When power fails, a spring throws a 4 mm steel pin into the path of this ring and stops a wrist joint's motor. The ring sits on the motor's shaft as part of a slip clutch, so that a catch at speed doesn't shock the 100 to 1 gear.

It turns on a 28.5 mm hub. A dry lining, 28.8 to 34.6 mm across, is glued to each face, and 30 N squeezes the stack. At most the clutch passes 0.43 N m. The pin travels along the axis, 24.7 mm from the centre. Three posts limit the ring to 52.6 mm across. Ring and front lining, which is 0.5 mm thick, have 2.5 mm between the clutch's front plate and the pin's solenoid.

The motor runs at up to 3,000 rpm. We need six a year.

The pin needs wide gaps to drop into, because the ring may be spinning at 3,000 rpm. Six teeth, each 5 mm wide, leave about 17 mm of free travel at the pin's radius. That is 39° of the motor. If the pin first lands on a tooth, the motor can turn a full 60°, but through the gear that is only 0.6° at the joint, so the arm hardly sags before it is held.

The teeth reach 51.5 mm across, inside the posts, and overlap most of the pin. A solid 36 mm disc backs the linings right to their edge. The bore is 28.8 mm, free on the hub, so that the ring can slip.

Thickness is 1.5 mm, which leaves 0.5 mm to the solenoid. The clutch's load is small: 0.43 N m at the pin is about 17 N, and a tooth sees some 19 MPa at its root. The first blow is not small. At 3,000 rpm the ring and its linings carry about 0.13 J of their own, which the clutch can't soften. Even in full-hard 301, which yields at 965 MPa, a tooth gives way at about 900 N, and by then it has taken up only some 0.013 J. The rest must go into the pin, its mount and the ring, so a catch at full speed may bend a tooth. One ring must therefore be caught at 3,000 rpm in a joint on the bench, and show no bent tooth, before the others are cut. I choose hard 301 strip for this blow, and since it lies flat and its edges resist the pin. It is laser cut, then tumbled so that burrs don't lift the linings.

The part in FreeCAD (millimetres):

```python
"""Small brake ring."""

import FreeCAD as App
import Part
from FreeCAD import Vector

STAR_T = 1.5
STAR_TEETH = 6
star_d = 51.5
star_root = 36
wave = (29, 34.6, 0.3, 1.4)
hub_d = wave[0] - 0.5

axis = Vector(0, 0, 1)
start_angle = 180 / STAR_TEETH

tooth = Part.makeBox(star_d / 2, 5, STAR_T, Vector(0, -2.5, 0))
teeth = [tooth.rotated(Vector(0, 0, 0), axis, start_angle + i * 360 / STAR_TEETH)
         for i in range(STAR_TEETH)]

# the cylinder's seam lies inside a tooth
root = Part.makeCylinder(star_root / 2, STAR_T)
root.rotate(Vector(0, 0, 0), axis, start_angle)

ring = root.multiFuse(teeth).removeSplitter()
ring = ring.cut(Part.makeCylinder(hub_d / 2 + 0.15, STAR_T + 2, Vector(0, 0, -1)))

result = ring.removeSplitter()
Part.show(result)
```
